- Joins a sloping brace to a mast upright that stands further inboard. All three are welded together.
- Datum: the upright's outer side face (y 0, outward positive) and its rear edge (x 0, forward positive). The upright is 50 mm deep in x.
- The brace is a tube 25 mm wide, from y 25 to y 50. It rises forward at 45 degrees and ends in a vertical cut at x 0, 70.7 mm high.
- Load from the brace: up to 850 N, push or pull, with the winch stalled and the machine braking.
- Neighbours are aluminium 6061.
- On the machine's left side, eight leads up to 5 mm thick run down through this part, between x 4 and 27 and between y 4 and 20. The way through must stay open.
- Needed: 4 a year. Weight counts, since it rides on a 54 kg machine.

The brace passes 25 mm outside the upright, so something 50 mm wide must reach from the upright's side to the brace's outer face. A solid block would be heavy, and a bent gusset would flex. A short piece of 50 x 35 mm box tube in 6061 does it with one saw cut at each end.

It stands upright, so that its closed sides meet both neighbours and the leads pass through its open ends, which are deburred inside. Its length of 70.7 mm matches the brace's cut and lets the weld run round the whole end. Fore and aft it takes 35 mm of the upright's 50, which leaves room for the front weld.

The brace's outer wall lines up with the tube's own side. Its inner wall lands in the middle of the 3 mm rear wall, which must bend. Only the front and rear walls tie the outer side to the upright, so the box racks as well. Of the 850 N along the brace, 850 x cos 45 = 601 N acts across these walls, half of it 22 mm from their roots and half 44 mm. That makes 300 x (22 + 44) = 19,800 N mm, shared by the two walls' four ends. The rear wall's root takes the most, about 37%, which gives 7,300/106 = about 69 MPa. Beside a weld 6061 yields at about 110 MPa, so the wall holds with a factor of 1.6.

The model, in FreeCAD:

```python
"""Brace block. The origin is the middle of its lower end, at x 17.5 and y 25 from the brief's datum; z runs up."""

import math
import FreeCAD as App
import Part
from FreeCAD import Vector

TUBE_W, TUBE_H = 25, 50
WALL = 3
TUBE_R = 1
RAIL_D = 275  # from the machine's centre plane to the brace's inner face
RAIL_OUT_D = RAIL_D + TUBE_W
MAST_D = 225  # from the same plane to the upright's inner face
BRACE_ANGLE = 45
BRACE_BLOCK_W = 35
BRACE_CUT = TUBE_H / math.cos(math.radians(BRACE_ANGLE))


def centred_box(width, height, length):
    return Part.makeBox(width, height, length, Vector(-width / 2, -height / 2, 0))


width = BRACE_BLOCK_W
height = RAIL_OUT_D - MAST_D - TUBE_W
wall = WALL
length = BRACE_CUT

outer = centred_box(width, height, length)
corners = [e for e in outer.Edges if abs(e.CenterOfMass.z - length / 2) < 1e-3]
outer = outer.makeFillet(TUBE_R, corners)
tube = outer.cut(centred_box(width - 2 * wall, height - 2 * wall, length))

result = tube
Part.show(result)
```
